- Turns the drive of a motor lying flat into the spin of an upright rotor shaft, slowing it about 4 to 1.
- Datum: rotor axis, z up from the arm's rim.
- Pinion: 11 teeth, module 0.3, 20°, profile shift 0.3, tip radius 1.96 mm. Its axis is horizontal at z 3.8, and it spans radii 5.5 to 8.5 mm.
- Shaft: knurled seat, 1.6 mm across, z 3.2 to 8.0; the knurl rises about 0.1 mm more.
- Bush flanges face the gear at z 2.5 and z 9.0 and must hold it endways with about 0.1 mm of play.
- Housing: 8.0 mm inner radius.
- 4.7 mN m at 7,600 rpm; grease; lift pulls the shaft upward with 0.46 N.
- 800,000 a year.

Forty-five teeth give 4.09 to 1, and the rim's 7.6 mm radius clears the housing. Acetal runs well against a small pinion with little grease, and moulding forms the teeth without cutting.

The teeth stand between radii of 6.6 and 7.5 mm. Inside 6.34 mm the pinion has no involute left to roll on, and farther out the teeth run to a point, so their tips are cut back there. At the middle radius the force is 4.7 / 7.05 = 0.67 N. On a tooth 0.59 mm high, 0.78 mm thick at its root and 0.9 mm wide, that bends with about 4 MPa, far below what acetal carries.

Five spokes and a 0.9 mm web keep the rim light. The hub is 6.38 mm long and fits between the flanges with 0.12 mm of play, so it also serves as the shaft's thrust collar. Its bore is 0.02 mm under the seat's 1.6 mm, with a lead-in at the top, and the raised knurl bites into it.

CAD program (CadQuery, mm):

```python
"""Crown gear."""

import math
import cadquery as cq

DRAFT = 1.0
MOTOR_Z = 3.8
MODULE, PINION_TEETH, CROWN_TEETH, PINION_SHIFT = 0.3, 11, 45, 0.3
BACKLASH, TIP_PLAY, END_FLOAT = 0.05, 0.08, 0.1  # the first two are left when the rotor has sunk through the third, onto the lower bush
PINION_TIP_R = 1.96
PINION_ROOT_R = 1.27
CROWN_RADII, CROWN_LAND, GEAR_HUB_D, GEAR_WEB_T, GEAR_SPOKES = (6.6, 7.5), 0.2, 3.3, 0.9, 5
GATE_LEDGE = 0.7  # round the hub, under its thrust face
SEAT_D = 1.6
KNURL_PRESS = 0.02
BUSH_FLANGE_T = 0.5
BUSH_Z = (2.0, 9.5)
GEAR_HUB_Z = (BUSH_Z[0] + BUSH_FLANGE_T + END_FLOAT, BUSH_Z[1] - BUSH_FLANGE_T - 0.02)  # drawn as the thrust lifts it


def tan(angle):
    return math.tan(math.radians(angle))


def post(d, z0, z1, draft):
    """A round boss or core pin of diameter d at z0, which narrows toward z1."""
    height = abs(z1 - z0)
    direction = cq.Vector(0, 0, math.copysign(1, z1 - z0))
    cone = cq.Solid.makeCone(d / 2, d / 2 - height * tan(draft), height, cq.Vector(0, 0, z0), direction)
    return cq.Workplane(obj=cone)


PITCH_R, BASE_R = MODULE * PINION_TEETH / 2, MODULE * PINION_TEETH / 2 * math.cos(math.radians(20))
RATIO = CROWN_TEETH / PINION_TEETH


def half_tooth(radius):
    """Half the angle, in radians, that a pinion tooth fills at that radius."""
    involute = lambda angle: math.tan(angle) - angle
    thickness = MODULE * (math.pi / 2 + 2 * PINION_SHIFT * tan(20)) - 0.03
    return thickness / (2 * PITCH_R) + involute(math.radians(20)) - involute(math.acos(min(BASE_R / radius, 1)))


CROWN_TIP_Z, CROWN_ROOT_Z = (MOTOR_Z + radius + TIP_PLAY + END_FLOAT for radius in (PINION_ROOT_R, PINION_TIP_R))


def crown_tooth():
    """A face-gear tooth: at each radius, the rack that the pinion's involute rolls on. Outward its tip is cut back before it comes to a point."""
    sections = []
    for radius in (CROWN_RADII[0], sum(CROWN_RADII) / 2, CROWN_RADII[1]):
        rolling = radius / RATIO
        slope = math.tan(math.acos(BASE_R / rolling))
        thickness = 2 * math.pi * radius / CROWN_TEETH - 2 * rolling * half_tooth(rolling) - BACKLASH - 2 * END_FLOAT * slope
        half = lambda z: thickness / 2 + (z - MOTOR_Z - rolling) * slope
        tip = max(CROWN_TIP_Z, MOTOR_Z + rolling + (CROWN_LAND - thickness) / (2 * slope))
        points = [
            (half(tip), tip),
            (half(CROWN_ROOT_Z), CROWN_ROOT_Z),
            (-half(CROWN_ROOT_Z), CROWN_ROOT_Z),
            (-half(tip), tip),
        ]
        sections.append(cq.Wire.makePolygon([cq.Vector(radius, y, z) for y, z in points], close=True))
    return cq.Solid.makeLoft(sections, True)


low, high = GEAR_HUB_Z
web = cq.Workplane("XY", origin=(0, 0, CROWN_ROOT_Z))
gear = web.circle(CROWN_RADII[1] + 0.1).circle(CROWN_RADII[0] - 0.5).extrude(GEAR_WEB_T)
gear = gear.union(web.circle(GEAR_HUB_D / 2 + GATE_LEDGE + 0.1).extrude(GEAR_WEB_T))
spoke = web.box(CROWN_RADII[0], 1.5, GEAR_WEB_T, centered=(False, True, False))
for i in range(GEAR_SPOKES):
    gear = gear.union(spoke.rotate((0, 0, 0), (0, 0, 1), i * 360 / GEAR_SPOKES))

tooth = crown_tooth()
teeth = [tooth.rotate(cq.Vector(0, 0, 0), cq.Vector(0, 0, 1), i * 360 / CROWN_TEETH) for i in range(CROWN_TEETH)]
gear = gear.union(cq.Workplane("XY").newObject(teeth))

for end in (low, high):
    gear = gear.union(post(GEAR_HUB_D, CROWN_ROOT_Z + 0.5, end, DRAFT))
gear = gear.union(post(GEAR_HUB_D + 2 * GATE_LEDGE, CROWN_ROOT_Z + 0.5, high - 0.2, DRAFT))

seat = cq.Workplane("XY", origin=(0, 0, low)).circle((SEAT_D - KNURL_PRESS) / 2).extrude(high - low)
gear = gear.cut(seat).cut(post(SEAT_D + 0.6, high + 0.05, high - 0.35, 45))

result = gear
```
